The thermal camera on a robot's tilting head needs a weatherproof housing. Measure outward from the head's centre, along the tilt axis; the camera looks ahead.

- The head's fixed side is at 62 mm; do not touch it.
- A mounting plate, 121.6 deep × 109.6 mm high with 3 mm corners, spans 64 to 70.35 mm. It has M3 threads in its top and bottom edges, 36 mm ahead of and behind the axis, at 67.2 mm.
- Foam tape, 4 mm wide and 3 thick, runs round the plate's outer face. Squeeze it to 2 mm.
- The camera is 44 mm wide about 112 mm, 70 long and 56 high, centred 2 mm above the axis. Its 42 mm lens ends 50 mm ahead of the axis.
- It looks through a germanium window, 56 × 1.5 mm. An air probe of 6 mm diameter also faces ahead.

The pod tilts from 47 degrees down to 92 up; stay within 120 mm of the axis. Disinfectant mist; 50 a year.

The housing is a closed cup that slips over the plate, so the only joint that opens is at the root, where the foam is. It is printed in PA12 with 3 mm walls, because the inner ledge is an undercut and 50 a year would not pay for a mould.

It starts at 63.5 mm, which leaves 1.5 mm to the head. The root is 128 × 116 mm, which gives the plate 0.2 mm of room all round. After an 8 mm straight collar it tapers to 104 × 96 mm at 150 mm. The largest swing radius is about 84 mm.

A ledge inside, at 72.35 mm, meets the foam and squeezes it by a third. Two screws above and two below hold it there; screws on one side only would let the foam lift the other.

The window lies flush in a 56.4 mm recess, 1.5 mm deep, on a rim about 4 mm wide. The 48 mm hole behind it clears the lens. A 6 mm hole near the root takes the air probe.

The model, in build123d:

```python
"""Pod shell right."""

import math
from build123d import *

def tan(angle):
    return math.tan(math.radians(angle))


def cos(angle):
    return math.cos(math.radians(angle))


def sin(angle):
    return math.sin(math.radians(angle))


def four(a, b, x=0, y=0):
    """The corners of a rectangle, a and b to each side of its middle."""
    return [(x + i * a, y + j * b) for i in (1, -1) for j in (-1, 1)]


DOWN = (Align.CENTER, Align.CENTER, Align.MAX)
CLEAR = {3: 3.4, 4: 4.5, 5: 5.5, 6: 6.6, 8: 9}  # ISO 273 medium
PRINT_WALL = 3
BLOCK = (124, 130)
POD_X, POD_ROOT, POD_TIP, POD_R, POD_COLLAR = (63.5, 150), (128, 116), (104, 96), 6, 8  # sections as depth, height
LENS_X, WINDOW_D, WINDOW_T = 112, 56, 1.5
SHIM = (26, 2)
POD_PLATE_T = 6.35
POD_PLATE_X = BLOCK[0] / 2 + SHIM[1]
POD_SEAL, POD_LEDGE = (4, 3, 2), 2  # foam between plate and ledge: width, thickness free and squeezed
LENS_Z = 2


def spot(at, way, across=None):
    """A place whose z axis points along way."""
    return Plane(origin=at, x_dir=across, z_dir=way).location


def bore(diameter, depth):
    """A hole down from each current location."""
    Cylinder(diameter / 2, depth, align=DOWN, mode=Mode.SUBTRACT)


def rounded(points, radius=0):
    """A face through (u, v) or (u, v, radius) corners."""
    corners = [(*p, radius)[:3] for p in points]
    turn = sum(a[0] * b[1] - b[0] * a[1] for a, b in zip(corners, corners[1:] + corners[:1]))
    with BuildSketch(mode=Mode.PRIVATE) as shape:
        Polygon(*[c[:2] for c in (corners if turn > 0 else corners[::-1])], align=None)
        for u, v, r in corners:
            if r:
                fillet(shape.vertices().sort_by_distance((u, v, 0))[0], r)
    return shape.sketch


def slab(width, front, back, radius):
    """A rounded rectangle, centred in x, from front to back."""
    return rounded([(width / 2, front), (width / 2, back), (-width / 2, back), (-width / 2, front)], radius)


def level(at, normal):
    """A place on a wall, its z outward and its x level."""
    return spot(at, normal, Vector(0, 0, 1).cross(Vector(normal)))


POD_TAPER = math.degrees(math.atan((POD_ROOT[0] - POD_TIP[0]) / 2 / (POD_X[1] - POD_X[0] - POD_COLLAR)))
POD_SCREW_X, POD_SCREW_Y = POD_PLATE_X + POD_PLATE_T / 2, 36  # two above and two below hold the shell on its seal all round
POD_PORTS = {1: {"Fill lamp": (82, -36, 12), "Light sensor": (80, -20, 5), "Status lamp": (83, 41, 4)}, -1: {"Air sensor": (82, -38, 6)}}  # x, z, diameter


def on_pod(side, x, z):
    return level((side * x, -POD_ROOT[0] / 2 + tan(POD_TAPER) * (x - POD_X[0] - POD_COLLAR), z), (side * sin(POD_TAPER), -cos(POD_TAPER), 0))


def pod_screws(side):
    return [spot((side * POD_SCREW_X, y, z), (0, 0, z)) for y, z in four(POD_SCREW_Y, POD_ROOT[1] / 2)]


side = -1

def section(x, size, inset, radius=None):
    return Plane.YZ.offset(side * x) * slab(size[0] - 2 * inset, inset - size[1] / 2, size[1] / 2 - inset, radius or POD_R - inset)

with BuildPart(mode=Mode.PRIVATE) as pod:
    for inset, mode in ((0, Mode.ADD), (PRINT_WALL, Mode.SUBTRACT)):
        loft([section(POD_X[0], POD_ROOT, inset), section(POD_X[0] + POD_COLLAR, POD_ROOT, inset), section(POD_X[1] - inset, POD_TIP, inset)], ruled=True, mode=mode)
        if not inset:
            fillet(pod.edges().group_by(Axis.X)[-1 if side > 0 else 0], 2.5)
    ledge = POD_PLATE_X + POD_PLATE_T + POD_SEAL[2]  # for the seal
    extrude(section(ledge, POD_ROOT, PRINT_WALL / 2) - section(ledge, POD_ROOT, PRINT_WALL + POD_SEAL[0], 2), side * POD_LEDGE)
    with Locations(on_pod(side, LENS_X, LENS_Z)):
        bore(WINDOW_D + 0.4, WINDOW_T)
        bore(WINDOW_D - 8, 5)
    for x, z, diameter in POD_PORTS[side].values():
        with Locations(on_pod(side, x, z)):
            bore(diameter, 5)
    with Locations(*pod_screws(side)):
        bore(CLEAR[3], 4)

result = pod.part
```
